- Springy half of an electric contact. The same piece serves a toy's main switch and its lamp flasher: two in each toy, 200,000 a year.
- Datum: x 0 at the front end of a plastic rib, y 0 on the rib's face, height 0 on the seat.
- Behind x 0 the leaf is held against the rib. A boss for a 2.3 mm screw stands at (-7, 4.6) and a 1.5 mm pin at (-2, 4.6).
- An actuator slides past at x 20. At rest its face is at y 3.1; it pushes to y 0.8 in the switch and 0.9 in the flasher, and must then close the contact.
- The fixed contact waits at x 15.3, y -0.7. It is the end of a second bronze leaf, also 0.3 x 3.2 mm and free from x 0, and gives when pushed. The actuator covers heights 0.2 to 4.1.
- Up to 0.9 A at 3 V; a wire is soldered on.
- About 110 strokes a minute in the flasher.

The leaf must be spring, conductor and solder tag at once. Phosphor bronze is all three, and a strip of 0.3 mm is blanked and bent in one press cycle.

The blade stands on edge, 3.2 mm wide, and is free over 20 mm from the rib to the actuator. There a bent V, 3 mm high, gives the actuator a smooth ramp from either side. At rest it is pressed by 0.1 mm, so it cannot rattle.

Pushed 2.4 mm, the blade bends at 3 x 110,000 x 0.3 x 2.4 / (2 x 20²), about 300 MPa, which hard bronze stands. The blade alone takes about 0.7 N. Once the gap is closed it bends the fixed leaf too, so the actuator must push with about 1 N, and the contact is pressed with about 0.5 N. The fixed leaf props the blade, so the stress at the rib is no higher. At the fixed contact the blade would move about 1.5 mm, twice the gap, so the contact closes even if the parts are a little off.

The foot is 10 mm long, with a 2.4 mm screw hole and a 1.6 mm hole for the pin, which stops it turning as the screw is driven. The wire goes on the blade's rear end.

The model, in FreeCAD:

```python
"""Moving leaf. Here y 0 is the middle of the blade's thickness, 0.2 mm off the rib's face: add 0.2 to y for the brief's datum."""

import math
import FreeCAD as App
import Part
from FreeCAD import Vector

LEAF_T = 0.3
LEAF_R = 0.9
LEAF_W = 3.2
LEAF_L = 20
FOOT_L = 10
FOOT_W = 7
FOOT_SCREW = -7
FOOT_PIN = -2
FOOT_HOLES_Y = 4.4
FOOT_HOLE = 2.4


def sin(degrees):
    return math.sin(math.radians(degrees))


def cos(degrees):
    return math.cos(math.radians(degrees))


def strip(start, heading, runs, t, r):
    """The section of a bent strip: its middle line runs straight, then bends left by an angle, and so on."""
    spot, edges = Vector(start[0], start[1], 0), [[], []]
    for length, angle in runs:
        way = Vector(cos(heading), sin(heading), 0)
        left, end = Vector(0, 0, 1).cross(way), spot + way * length
        centre = end + left * math.copysign(r + t / 2, angle)
        half = App.Rotation(Vector(0, 0, 1), angle / 2)
        full = App.Rotation(Vector(0, 0, 1), angle)
        for side, line in zip((t / 2, -t / 2), edges):
            first = end + left * side
            line.append(Part.LineSegment(spot + left * side, first).toShape())
            if angle:
                middle = centre + half.multVec(first - centre)
                last = centre + full.multVec(first - centre)
                line.append(Part.Arc(first, middle, last).toShape())
        if angle:
            spot, heading = centre + full.multVec(end - centre), heading + angle
        else:
            spot = end
    # left is still square to the last run
    end_cap = Part.LineSegment(spot + left * (t / 2), spot - left * (t / 2)).toShape()
    begin, across = Vector(start[0], start[1], 0), edges[0][0].Vertexes[0].Point
    start_cap = Part.LineSegment(begin * 2 - across, across).toShape()
    return Part.Face(Part.Wire([*edges[0], end_cap, *reversed(edges[1]), start_cap]))


MOVING_BLADE = [(FOOT_L + LEAF_L - 3.7, 45), (3.15, -90), (2.6, 0)]

rise = LEAF_T + LEAF_R
foot = strip((FOOT_W, LEAF_T / 2), 180, [(FOOT_W - LEAF_R - LEAF_T / 2, -90), (0.5, 0)], LEAF_T, LEAF_R)
# stand the section up: its x along y, its y along z
foot.Placement = App.Placement(Vector(-FOOT_L, 0, 0), App.Rotation(Vector(1, 1, 1), 120))
foot = foot.extrude(Vector(FOOT_L, 0, 0))

blade = strip((-FOOT_L, 0), 0, MOVING_BLADE, LEAF_T, LEAF_R)
blade = blade.translated(Vector(0, 0, rise + 0.3)).extrude(Vector(0, 0, LEAF_W))

part = foot.fuse(blade).removeSplitter()
for x, radius in ((FOOT_SCREW, FOOT_HOLE / 2), (FOOT_PIN, 0.8)):
    part = part.cut(Part.makeCylinder(radius, 3 * LEAF_T, Vector(x, FOOT_HOLES_Y, -LEAF_T)))

result = part
Part.show(result)
```
